One long fastener is both axle and clamp at the elbow of a TV mount. From its upper bearing face it passes down through a stack 133.2 mm high, with four bushes of 10 mm bore: one in each of the two outer arms and two in the post between them. Below the stack come a 2 mm washer and an M8 lock nut 9.2 mm high. The nut sets the joint's friction with about 2.2 kN, and must keep its pull as the stack wears by a millimetre or two. With the elbow square, 25 N m bends the fastener at each end of the post. It must be held from above while the nut is turned. The mount is used indoors; 100,000 are needed a year.

Bending decides the material. A 9.88 mm shank, which leaves 0.12 mm in the bushes, has a section modulus of 94.7 mm³, so 25 N m gives 264 MPa. Mild steel would yield; boron steel 23MnB4 hardened to class 10.9 yields at 900 MPa.

The full diameter runs for 130.7 mm and ends inside the lowest bush. That is 2.5 mm above the stack's foot, so the nut can follow the wear without seating on the shoulder. The M8 tail takes the total to 146 mm, which is 1.6 mm beyond the nut.

The head is 18 mm wide to spread the clamp force and 1.5 mm high. Its 5 mm hexagon socket is 4 mm deep, so it continues into the shank to give the key enough hold. Head, socket and tail are cold formed and the thread is rolled before hardening, then the bolt is zinc plated.

The model, in CadQuery:

```python
"""Elbow bolt. A key in its socket holds it while the lock nut sets the elbow's drag."""

import math

import cadquery as cq

TUBE_H = 30
TUBE_PITCH = 101
ELBOW_HOLE = 10
CAP_WALL = 1.1
CAP_H = TUBE_H + 2 * CAP_WALL
ELBOW_H = TUBE_PITCH + CAP_H
HEAD_H = 1.5
HEAD_EDGE = 0.7
LEAD_IN = 0.4
BOLT_HEAD_D = 18
BOLT_D = ELBOW_HOLE - 0.12  # runs in the post's bushes as hardened
BOLT_L = 146
TAIL_D = 8
SOCKET = 5
SOCKET_DEPTH = 4
SHANK_L = ELBOW_H - 2.5  # ends inside the lowest bush, so that the nut never seats on it


def hex_socket(across_flats, mouth, depth):
    return (
        cq.Workplane("XY", origin=(0, 0, mouth))
        .polygon(6, across_flats / math.cos(math.pi / 6))
        .extrude(-depth)
    )


def bolt_shank(tail):
    """From the elbow bolt's shoulder to its tip, for a tail of this diameter."""
    return [
        (BOLT_D / 2, -SHANK_L),
        (tail / 2, -SHANK_L - (BOLT_D - tail) / 2),
        (tail / 2, LEAD_IN - BOLT_L),
        (tail / 2 - LEAD_IN, -BOLT_L),
        (0, -BOLT_L),
    ]


bolt = (
    cq.Workplane("XZ")
    .moveTo(0, HEAD_H)
    .lineTo(BOLT_HEAD_D / 2 - HEAD_EDGE, HEAD_H)
    .tangentArcPoint((HEAD_EDGE, -HEAD_EDGE))
    .lineTo(BOLT_HEAD_D / 2, 0)
    .lineTo(BOLT_D / 2 + 0.5, 0)
    .tangentArcPoint((-0.5, -0.5))
    .polyline(bolt_shank(TAIL_D), includeCurrent=True)
    .close()
    .revolve(360, (0, 0, 0), (0, 1, 0))
    .cut(hex_socket(SOCKET, HEAD_H, SOCKET_DEPTH))
)

result = bolt
```
